- Middle plate of a patrol robot's chassis, clamped between posts that carry everything above. Datum: plate centre, x across, y to the rear.
- Posts: 19 mm hexagons with M8 studs at (±116, ±165), above and below.
- Wheel springs push up with 180 N each at (±114, −62). A steel rod with M5 ends runs through each spring to the steel floor plate, 92 mm below.
- Tyres, 170 mm across, inner faces at x = ±157, rise to 16 mm above the plate's underside.
- Battery straps, x = ±89, y = ±128, rise 1.2 mm above the underside.
- Cables rise through the plate: the battery's, 8 mm thick at (45, 247) and 3 mm at (−45, 247); the wheels', 5 mm at (±93, 73) and 3 mm at (±93, 83); the charging leads, 4 mm at (±28, −163).
- Two lidars of 240 g stand at (161, −236) and (−161, 236), each held by M4 screws 35.5 mm before and behind its centre.
- Room: a skirt about 440 × 590 mm inside, corners cut by 54 mm.
- 120 a year.

This is a flat plate full of openings, so it is laser cut from 3.04 mm 6061-T6. Only the four M4 lidar holes are tapped.

The posts carry the weight straight through, so the plate is thin. The springs are the exception. Resting on the plate alone, 180 N between posts 330 mm apart would bend a strip 49 mm wide with 12.8 N m: about 170 MPa. The steel rods prevent this. They tie the plate to the much stiffer floor, hence the 5.5 mm holes at the springs.

The tyres rise into notches 116 mm long that begin at x = ±149. That leaves 8 mm beside the tyre and about 7 mm at its ends at full bump. The central opening, 200 × 350 mm, clears the battery straps by 11 mm a side. Two windows of 170 × 54 mm lie at the ends. The rear one passes the battery's cables, but its cut edge at y = 252 is only 1 mm from the 8 mm supply cable, and the sides of the central opening are 4.5 mm from the wheels' cables. Bare, these edges would chafe the cables, so they get a self-adhesive rubber edge strip, 1 mm thick, before the cables are laid. The supply cable then just touches rubber, and the wheels' cables clear it by 3.5 mm. On the central opening the strip runs only from y = 55 to 100, beside the cables: at y = −62 the spring seats, 27.5 mm across, come within 0.4 mm of the edge and leave no room for its lip. The outline is 400 × 560 mm with cut corners.

The model, in FreeCAD:

```python
"""Mid deck."""

import FreeCAD as App
import Part
from FreeCAD import Vector

CLEAR = {3: 3.4, 4: 4.5, 5: 5.5, 6: 6.6, 8: 9.0}  # ISO 273, medium


def grid(x, y):
    """Four spots, symmetric about both axes."""
    return [(-x, -y), (x, -y), (-x, y), (x, y)]


MID_DECK, MID_T, MID_OPENING = (400, 560, 36, 10), 3.04, (200, 350)
POSTS = grid(116, 165)
WHEEL_W = 46
WHEEL_X = 180
AXLE_SHOULDER_X = 130
SWING_W = 31.75
SWING_L = 140
SWING_X = AXLE_SHOULDER_X - SWING_W / 2
SPRING_ARM = 78
SPRING_POSTS = [(s * SWING_X, SPRING_ARM - SWING_L) for s in (-1, 1)]
LIDARS = [(161, -236), (-161, 236)]
LIDAR_HOLES = [(0, -35.5), (0, 35.5)]
LIDAR_SCREWS = [(x + u, y + v) for x, y in LIDARS for u, v in LIDAR_HOLES]


def round_corners(solid, r):
    """Fillets the upright edges of a prism."""
    upright = [e for e in solid.Edges if abs(e.Vertexes[0].Z - e.Vertexes[-1].Z) > 0.01]
    return solid.makeFillet(r, upright)


def octagon(w, l, cut, r):
    """The chassis outline: a rectangle with cut and rounded corners."""
    x, y = w / 2, l / 2
    points = [(x - cut, -y), (x, -y + cut), (x, y - cut), (x - cut, y),
              (-x + cut, y), (-x, y - cut), (-x, -y + cut), (-x + cut, -y)]
    outline = Part.makePolygon([Vector(px, py, 0) for px, py in points + points[:1]])
    return round_corners(Part.Face(outline).extrude(Vector(0, 0, MID_T)), r)


def opening(x, y, w, l, r):
    """A cutter for a rounded rectangular opening centred on x, y."""
    box = Part.makeBox(w, l, MID_T + 2, Vector(x - w / 2, y - l / 2, -1))
    return round_corners(box, r)


plate = octagon(*MID_DECK)

cutters = [opening(0, 0, *MID_OPENING, 16)]  # rubber edge strip on both sides, from y = 55 to 100
for x in (-MID_DECK[0] / 2, MID_DECK[0] / 2):  # the tyres rise into these
    cutters.append(opening(x, 0, 2 * (MID_DECK[0] / 2 - WHEEL_X + WHEEL_W / 2 + 8), 116, 10))
for y in (-225, 225):  # rubber edge strip on the rear one's edge at y = 252
    cutters.append(opening(0, y, 170, 54, 12))
for spots, d in ((POSTS, CLEAR[8]), (SPRING_POSTS, CLEAR[5]), (LIDAR_SCREWS, 4)):
    for x, y in spots:
        cutters.append(Part.makeCylinder(d / 2, MID_T + 2, Vector(x, y, -1)))

result = plate.cut(cutters)
Part.show(result)
```
